- One of two facing jaws in a die that shortens a sheet-metal flange: it must grip the sheet, then drag it 1.5 mm toward its partner.
- Datum: die axis; z from the sheet, y from the plane where the jaws meet, x rearward.
- Holder: mouth at z 5. A 30° ramp, flat over x ±5.3, falls from z 7.2 at y 5.7 to z 5 at y 9.5, and sweeps on round each end as a cone about x ±5.3, y 0. Above it is a chamber, x ±5.6 and y ±5.7, up to z 22.5, with 3.5 mm corners.
- Return spring: 4 mm outside, 11 mm free, along y at z 9; 9 mm long with the jaws at rest.
- A 5 mm screw from the rear, on y 0 at z 16.5, ends at x 2.9 and must keep the jaw from falling out.
- Load: 15 kN from the sheet, rarely 22 kN; mild steel up to 1.2 mm.
- Bite: about 20 mm deep. 2,000 a year.

Dragging the sheet takes nearly half the pressing force, more than smooth steel can hold. The face therefore has nine rows of sharp teeth, 1 mm apart and 0.5 mm deep, running across the pull. The gripping part is a segment of a 20.5 mm disc, cut off 1.5 mm from its centre to leave room for the slide. A narrower tail behind it stands back 0.8 mm, so that only the round part bites.

The back is a flat 30° face, 10 mm long, that stays flat on the holder's ramp over the whole slide. At 15 kN the ramp carries 15 / cos 30° = 17.3 kN on 33 to 40 mm², or 430 to 520 MPa. Hardened O1 tool steel takes that and keeps the teeth sharp.

A post rises to z 21 and guides the jaw between the chamber's end walls with 0.3 mm of play at each. Its split face stands at y 1.5 at rest, which is the slide. A 5 mm pocket, 3 mm deep, seats the spring, and a notch in the rear edge takes the screw's tip with room for the stroke. The jaw is milled, hardened and ground.

The model, in CadQuery:

```python
"""Left jaw."""

from math import radians, tan
import cadquery as cq

ROOT_R = 0.5  # at the inside corners of the hardened pieces
MOUTH = 5
BLEND = 6
CAM_W, CAM_L, CAM = 19, 10.6, 30  # two flat, greased ramps, low in the mouth so that their thrust falls mid-face
SLOPE = tan(radians(CAM))
APEX = MOUTH + CAM_W / 2 * SLOPE
CHAMBER_L = 11.2
CHAMBER_W = 11.4
CHAMBER_R = 3.5
KEY_D = 5
KEY_Z = 16.5
SLIDE = 1.5  # each jaw's travel toward the split
JAW_D, JAW_H, JAW_TAIL, JAW_TAIL_W = 20.5, 4, 21, 13
JAW_APEX, BACK_L, CROWN_R = APEX - SLIDE * SLOPE, CAM_L - 0.6, 4.8  # the back lies flat on its ramp over the whole stroke
CROWN_Z, FOOT_R = JAW_APEX - CROWN_R * SLOPE, (JAW_APEX - JAW_H) / SLOPE
POST_L, POST_FLAT, POST_TOP = CHAMBER_L - 0.6, CHAMBER_W / 2 - 0.2, 21
TEETH, TOOTH_PITCH = 9, 1  # sharp as a file's, so that they bite before the jaws slide
TOOTH_DEPTH = TOOTH_PITCH / 2
BITE_X, TAIL_RELIEF = 9, 0.8  # the tail stands back, so that only the round part grips
KEYWAY_X, KEYWAY_Z, KEYWAY_W, KEYWAY_R = 2, KEY_Z - 0.7, KEY_D + 1.2, 2.2  # notch in the post's rear edge
POCKET_Z, POCKET_D, POCKET_L = 9, 5, 3  # spring's seat


def keyhole(d, length, width, height):
    """A round nose blended into a flat tail: the plan of the holder and of a pair of jaws."""
    tail = cq.Workplane().box(length, width, height, centered=(False, True, False))
    return (
        cq.Workplane()
        .circle(d / 2)
        .extrude(height)
        .union(tail)
        .edges("|Z").edges("<X")
        .fillet(BLEND)
        .edges("|Z and >X")
        .fillet(2)
    )


def vee(length, r, foot, apex):
    """A ridge along x with flat flanks and round ends, r from its crest to its foot."""
    end = (
        cq.Workplane("YZ", origin=(length / 2, 0, 0))
        .polyline([(0, foot), (0, apex), (-r, foot)])
        .close()
        .revolve(180, (0, 0), (0, 1))
    )
    return (
        cq.Workplane("YZ")
        .polyline([(-r, foot), (r, foot), (0, apex)])
        .close()
        .extrude(length / 2)
        .union(end)
        .mirror("YZ", union=True)
    )


# the back, with its flat ramp
back = (
    cq.Workplane()
    .box(3 * JAW_TAIL, 2 * JAW_D, JAW_H, centered=(True, True, False))
    .union(vee(BACK_L, FOOT_R, JAW_H, JAW_APEX).translate((0, SLIDE, 0)))
)
post = cq.Workplane().rect(POST_L, 2 * POST_FLAT).extrude(POST_TOP).edges("|Z").fillet(CHAMBER_R)
half = (
    cq.Workplane(origin=(0, SLIDE, 0))
    .box(3 * JAW_TAIL, JAW_D, POST_TOP, centered=(True, False, False))
)

jaw = (
    keyhole(JAW_D, JAW_TAIL, JAW_TAIL_W, CROWN_Z)
    .intersect(back)
    .union(post)
    .intersect(half)
    .edges(
        cq.selectors.BoxSelector(
            (-POST_L / 2 - 0.1, SLIDE + 0.1, CROWN_Z - 0.01),
            (POST_L / 2 + 0.1, POST_FLAT + 0.1, CROWN_Z + 0.01),
        )
    )
    .fillet(ROOT_R)
)

# serrations
zigzag = [(SLIDE + k * TOOTH_PITCH / 2, k % 2 * TOOTH_DEPTH) for k in range(2 * TEETH + 1)]
serrations = (
    cq.Workplane("YZ")
    .polyline([(SLIDE, -1), (zigzag[-1][0], -1), *zigzag[::-1]])
    .close()
    .extrude(JAW_TAIL, both=True)
)

relief = (
    cq.Workplane("XZ")
    .center(BITE_X + JAW_TAIL / 2, 0)
    .rect(JAW_TAIL, 2 * TAIL_RELIEF)
    .extrude(-JAW_D)
    .edges("|Y")
    .fillet(ROOT_R)
)

# notch for the retainer's tip
keyway = (
    cq.Workplane("XZ")
    .center(KEYWAY_X + POST_L / 2, KEYWAY_Z)
    .rect(POST_L, KEYWAY_W)
    .extrude(-JAW_D)
    .edges("|Y")
    .fillet(KEYWAY_R)
)

pocket = (
    cq.Workplane("XZ", origin=(0, SLIDE, POCKET_Z))
    .circle(POCKET_D / 2)
    .extrude(-POCKET_L)
    .faces(">Y")
    .edges()
    .fillet(ROOT_R)
)

result = jaw.cut(serrations).cut(relief).cut(keyway).cut(pocket)
```
